Needed: 40,000 a year of the part that holds a roller under the end of an arm. The arm is a steel tube, 40 mm fore and aft and 20 mm across, ending square 48 mm above the roller's axle, and the part is welded to it. The roller is 72 mm across its rims and 46 mm wide. It turns on an M10 bolt, on a stack of bearings and spacers 58 mm long that must be clamped between two faces. On every stride the roller loads it with up to 1.4 kN along the arm and, at another moment, 1.15 kN fore and aft; nothing may yield at 2.5 times that. Sweat and dust reach it.

The load comes up through two cheeks and has to cross a web to reach a tube only 20 mm wide. Each cheek brings 700 N, 22 mm outside the tube's flank. On a web 48 mm wide and 6 mm thick that is 700 × 22 / 288 = 53 MPa, or 134 MPa at 2.5 times, inside S235's 235. In 3 mm sheet it would be about 200 MPa at the plain load, with nothing left for the overload.

So it is a U stamped and folded from 6 mm S235, with an inside bend radius of one thickness. The cheeks stand 58 mm apart and clamp the bearing stack directly. The web's underside is 42 mm above the axle, which leaves 6 mm over the roller's rims. The cheeks taper from 48 mm at the web to a rounded end about the 10.5 mm bolt holes. A fore-and-aft push twists the web instead: 575 N × 45 mm on each side makes about 49 MPa of shear.

The part in FreeCAD (millimetres):

```python
"""Roller fork. A U of sheet, with its web on top and the pivot's hole at the origin."""

import FreeCAD as App
import Part
from FreeCAD import Vector

WIDE = 58
ROLLER_REACH = 48
ROLLER_SHEET = 6
ROLLER_CHEEK = [(-24, ROLLER_REACH), (-24, 34), (-10, -14), (10, -14), (24, 34), (24, ROLLER_REACH)]
ROLLER_ROUND = 10
FORK_HOLES = [(0, 0, 10.5)]
VENT = 6

cheek = ROLLER_CHEEK
gap = WIDE
holes = FORK_HOLES
t = ROLLER_SHEET

top, half = cheek[0][1], gap / 2 + t


def top_edges_along_x(shape, z):
    return [e for e in shape.Edges if e.CenterOfMass.z > z - 0.01 and e.BoundBox.XLength > 1]


points = [Vector(x, -half, z) for x, z in cheek]
profile = Part.Face(Part.makePolygon(points + points[:1]))
body = profile.extrude(Vector(0, 2 * half, 0))

corners = [e for e in body.Edges if e.BoundBox.YLength > 1 and e.CenterOfMass.z < top - 0.01]
body = body.makeFillet(ROLLER_ROUND, corners)
body = body.makeFillet(2 * t, top_edges_along_x(body, top))

inside = Part.makeBox(100, gap, top - t + 30, Vector(-50, -gap / 2, -30))
inside = inside.makeFillet(t, top_edges_along_x(inside, top - t))
body = body.cut(inside)

for x, z, d in holes:
    body = body.cut(Part.makeCylinder(d / 2, 2 * (half + 1), Vector(x, -half - 1, z), Vector(0, 1, 0)))

result = body.cut(Part.makeCylinder(VENT / 2, t + 2, Vector(0, 0, top - t - 1)))
Part.show(result)
```
